Each end of a brush hood on a panel-washing robot needs closing, and the same part carries the roller's bearing. The hood is 1.2 mm sheet; its outside runs through (±82, 65), (±88, 120) and (±33, 171) mm, measured across from the brush axis and up from the glass. The bearing unit sits on the inner side at a height of 70 mm, with M6 bolts 26.5 mm each side. It must move 2 mm up and down to tension a belt, which pulls with up to 420 N; the roller's 15 mm stub passes through. At one end of the hood, M5 screws of a drive stand come through its top at ±18 mm, 12 mm in from the end. The head can sink 18 mm in use. 600 a year.

The belt's 420 N runs parallel to the plate, but 23 mm outside it. The roller takes up that overhang, and its self-aligning bearing passes about 430 N to the plate, some 10 mm inside it, which bends the sheet with 4.3 N m. Spread over only 80 mm of the plate's 160 mm width, that is about 80 MPa, against a yield of about 190 MPa, so 2 mm 5052-H32 is enough. It is laser cut, and five tabs are folded inward, one for each facet of the hood.

The tabs are 22 mm long and fit inside the hood. Two rivets hold each side and slope tab. The top tab has two 5.5 mm holes, through which the stand's screws clamp hood and plate together, and one rivet hole for the end without a stand.

For belt tension, the M6 bolts run in upright slots 6.6 mm wide with 4 mm of travel. The stub's hole is 20 mm, which leaves 0.5 mm round the 15 mm stub at either end of the travel.

Below the hood's sides the plate tapers to a foot 44 mm wide and 44 mm above the glass. It backs the bearing's flange, and still clears the glass by about 25 mm when the head sinks.

The model, in CadQuery:

```python
"""End plate. Closes the hood on five tabs and carries a brush bearing; z = 0 is its outer face."""

import math
import cadquery as cq

THIN = 1.2
SHEET = 2
PLATE = 3
SEAM = 0.2  # each wall stands back so far at a folded corner
CLEAR = {3: 3.4, 4: 4.5, 5: 5.5, 6: 6.6, 8: 9}
RIVET_HOLE = 4.1
BRUSH_Z = 70
HOOD_X = 595
HOOD = [(-82, 65), (-88, 120), (-33, 171), (33, 171), (88, 120), (82, 65)]
FACETS = [math.dist(a, b) for a, b in zip(HOOD, HOOD[1:])]
END_RIVET_X, END_TAB, FOOT_Y = 583, 22, 18
END_RIVETS = [(0, 10), (0, 34), (1, 14), (1, 48), (3, FACETS[3] - 48), (3, FACETS[3] - 14), (4, FACETS[4] - 34), (4, FACETS[4] - 10)]  # facet, distance along it
TOP_HOLES = [(2, FACETS[2] / 2 + y) for y in (-FOOT_Y, FOOT_Y)]
TOP_RIVET = (2, FACETS[2] / 2)
END_PLATE_FOOT = (22, 44)
FLANGE_BOLT_Y = 26.5
BELT_TAKE_UP = 4
STUB_HOLE = 20


def facet(k, along, height, up=0):
    """A plane on facet k of the hood, its normal outward."""
    a, b = cq.Vector(*HOOD[k], height), cq.Vector(*HOOD[k + 1], height)
    way = (b - a).normalized()
    outward = cq.Vector(-way.y, way.x, 0)
    return cq.Plane(a + way * along + outward * up, xDir=(0, 0, 1), normal=outward)


def beside(points, distance):
    """An open polyline moved to its right."""
    line = [cq.Vector(p) for p in points]
    normals = [(b - a).normalized().cross(cq.Vector(0, 0, 1)) for a, b in zip(line, line[1:])]
    moved = [p + (m + n) * (distance / (1 + m.dot(n))) for p, m, n in zip(line, [normals[0], *normals], [*normals, normals[-1]])]
    return [(p.x, p.y) for p in moved]


def inset(points, distances):
    """A closed anticlockwise polygon with each side moved inward by its distance."""
    line, moved = [cq.Vector(p) for p in points], []
    for k, point in enumerate(line):
        before, after = (point - line[k - 1]).normalized(), (line[(k + 1) % len(line)] - point).normalized()
        moved.append(point + (after * distances[k - 1] - before * distances[k]) * (1 / before.cross(after).z))
    return [(p.x, p.y) for p in moved]


def pan(points, t, height, tabs):
    """A sheet-metal base with upright flanges on its first sides. points: the base's outside, anticlockwise.
    tabs: the number of sides with a flange; flanges stand back from their neighbours."""
    radius = 2 * t  # outside of the bend
    base = inset(points, [radius] * tabs + [0] * (len(points) - tabs))
    body = cq.Workplane("XY").polyline(base).close().extrude(t)
    for k in range(tabs):
        a, b = cq.Vector(base[k]), cq.Vector(base[k + 1])
        way = (a - b).normalized()
        ends = [0, (a - b).Length]
        tips = list(ends)
        for i, corner, other, inward in ((0, k + 1, k + 1, 1), (1, k, k - 1, -1)):
            if 0 <= other < tabs:
                turn = way.getAngle(cq.Vector(points[other]) - cq.Vector(points[other + 1]))
                gap = t * math.tan(turn / 2) + SEAM
                ends[i] += inward * t
                tips[i] = (cq.Vector(points[corner]) - b).dot(way) + inward * gap
        # x outward, y up, extruded along the side
        side = cq.Workplane(cq.Plane(b, xDir=(-way.y, way.x, 0), normal=way))
        s = math.sqrt(0.5)
        bend = (
            side.workplane(offset=ends[0])
            .moveTo(0, 0)
            .threePointArc((radius * s, radius * (1 - s)), (radius, radius))
            .lineTo(radius - t, radius)
            .threePointArc(((radius - t) * s, radius - (radius - t) * s), (0, t))
            .close()
            .extrude(ends[1] - ends[0])
        )
        flange = (
            side.workplane(offset=tips[0])
            .moveTo(radius - t / 2, (radius + height) / 2)
            .rect(t, height - radius)
            .extrude(tips[1] - tips[0])
        )
        body = body.union(bend).union(flange)
    return body


def pierce(body, places, d, depth):
    """Holes square to a sheet, from each place both up and down to that depth."""
    for place in places:
        body = body.cut(cq.Workplane(place).circle(d / 2).extrude(depth, both=True))
    return body


foot_y, foot_z = END_PLATE_FOOT
rivet_z = HOOD_X - END_RIVET_X
plate = pan([*beside(HOOD, THIN)[::-1], (-foot_y, foot_z), (foot_y, foot_z)], SHEET, END_TAB, 5)
plate = pierce(plate, [facet(k, along, rivet_z, -THIN) for k, along in [*END_RIVETS, TOP_RIVET]], RIVET_HOLE, PLATE)
plate = pierce(plate, [facet(k, along, rivet_z, -THIN) for k, along in TOP_HOLES], CLEAR[5], PLATE)

brush_bearing_holes = (
    cq.Workplane("XY", origin=(0, BRUSH_Z, 0))
    .circle(STUB_HOLE / 2)
    .extrude(SHEET)
    .pushPoints([(-FLANGE_BOLT_Y, 0), (FLANGE_BOLT_Y, 0)])
    .slot2D(BELT_TAKE_UP + CLEAR[6], CLEAR[6], 90)
    .extrude(SHEET)
)
plate = plate.cut(brush_bearing_holes)

result = plate
```
